- Supports the cabinet floor of a packaging machine, and takes the feet of its pump and the anchors of its balance springs.
- It runs front to rear between two rails whose inner edges are 454 mm apart. Its top lies flush with their ledges, under a 2 mm floor plate.
- Four equal members stand 113 and 313 mm to each side of the machine's middle. Castor pads begin 26 mm outboard of the outer members' centre lines.
- Datum: mid-length, on the centre line.
- Pump mounts: M8 studs, 20 mm long, 182 mm ahead and 82 mm behind. The pump weighs 21 kg and stands on two members.
- Spring anchor: an M10 × 25 bolt 148 mm behind, its head on a 4 mm anchor wall. It pulls up with 240 to 420 N, 500,000 times, and sideways with up to 84 N, to left and right in turn, at an eye 188 mm above the member.
- Damp air from below.
- Yearly need: 2,400.

A spring that pulls up near one end, half a million times, is the main load here. I use a steel channel 40 × 20 × 3 mm with its flat web on top, where the floor plate, pump mounts and anchors need a seat.

The moment at the anchor is 420 N × 375 × 79 / 454 = 27 N·m. With the 11 mm bolt hole taken out, the section modulus is about 550 mm³, so the stress is 50 MPa. Between 240 and 420 N it varies by only 21 MPa.

The side pull twists the channel with 84 N × 188 mm = 16 N·m, of which the near end takes 16 × 375 / 454 = 13 N·m. The open section has a torsion constant of only 74 × 3³ / 3 = 666 mm⁴, so the shear is 13,000 × 3 / 666 = 59 MPa, and it reverses as the lid swings over. That is more than the bending gives. Plain S235 bears 100 MPa or so in reversed twist, but this twist runs into the weld at the rail, where its full swing of 2 × 59 = 118 MPa counts. Such a weld bears a swing of about 80 MPa two million times, or 80 × 8^0.2 = 121 MPa for the 250,000 times that the pull goes left and back. That leaves no margin, so the wall must grow to 4 mm. The torsion constant is then 72 × 4³ / 3 = 1,536 mm⁴ and the swing 2 × 13,000 × 4 / 1,536 = 68 MPa, and the anchor bolt still ends inside the channel. As drawn, bending and twist together come to √(50² + 3 × 59²) = 114 MPa, against a yield point of 235 MPa. The floor plate, clamped under the anchor, takes part of the twist, which I don't count.

The flanges leave 17 mm under the web. The anchor bolt comes through by 25 − 4 − 2 − 3 = 16 mm, so its end stays inside the channel. The 40 mm width keeps 6 mm from the castor pads.

All four members get the same three holes, two of 9 mm and one of 11 mm, so one drilling jig does and any of them fits any of the four places. They are sawn from S235, welded in and powder coated with the frame.

CAD program (build123d, mm):

```python
"""Cross member, drawn upside down: the web's top face is at z = 0, z points down and x to the rear."""

from build123d import *

CABINET_FRONT = -270
SKIN = 1
BAND_DEPTH = 2
ANGLE = 40
FRAME_Y = -CABINET_FRONT - SKIN - BAND_DEPTH
SIDE_RAIL = 2 * (FRAME_Y - ANGLE)
CROSS = (40, 20, 3)
SPRING_Y = 148
PUMP_Y = -50
PUMP_FEET = (200, 264)
M3, M4, M5, M6, M8, M10, M10_FINE = (3, 0.5), (4, 0.7), (5, 0.8), (6, 1), (8, 1.25), (10, 1.5), (10, 1)  # ISO 261
CLEARANCE = {M3: 3.2, M4: 4.5, M5: 5.5, M6: 6.6, M8: 9, M10: 11, M10_FINE: 10.5}  # ISO 273
RIGHT = (1, 0, 0)
LEFT = (-1, 0, 0)
REAR = (0, 1, 0)
UP = (0, 0, 1)
ON_BASE = (Align.CENTER, Align.CENTER, Align.MIN)
CUT = Mode.SUBTRACT
BOTH = (-1, 1)


def at(origin, up=UP, right=None):
    """A place whose z points along up and whose x points along right."""
    return Location(Plane(origin, x_dir=right or (REAR if tuple(up) in (RIGHT, LEFT) else RIGHT), z_dir=up))


def block(xs, ys, zs, mode=Mode.ADD):
    """A box between two values on each axis."""
    with Locations((min(xs), min(ys), min(zs))):
        Box(*(abs(b - a) for a, b in (xs, ys, zs)), align=Align.MIN, mode=mode)


def boss(diameter, length, starts=((0, 0, 0),), way=UP, mode=Mode.ADD):
    """Cylinders from each start along way."""
    with Locations(*(at(start, way) for start in starts)):
        Cylinder(diameter / 2, length, align=ON_BASE, mode=mode)


def drill(diameter, depth, starts=((0, 0, 0),), way=UP):
    boss(diameter, depth, starts, way, CUT)


width, height, wall = CROSS
with BuildPart() as part:
    block((-SIDE_RAIL / 2, SIDE_RAIL / 2), (-width / 2, width / 2), (0, height))
    block((-SIDE_RAIL / 2, SIDE_RAIL / 2), (wall - width / 2, width / 2 - wall), (wall, height), CUT)
    drill(CLEARANCE[M8], wall, [(PUMP_Y + s * PUMP_FEET[1] / 2, 0) for s in BOTH])
    drill(CLEARANCE[M10], wall, [(SPRING_Y, 0)])

result = part.part
```
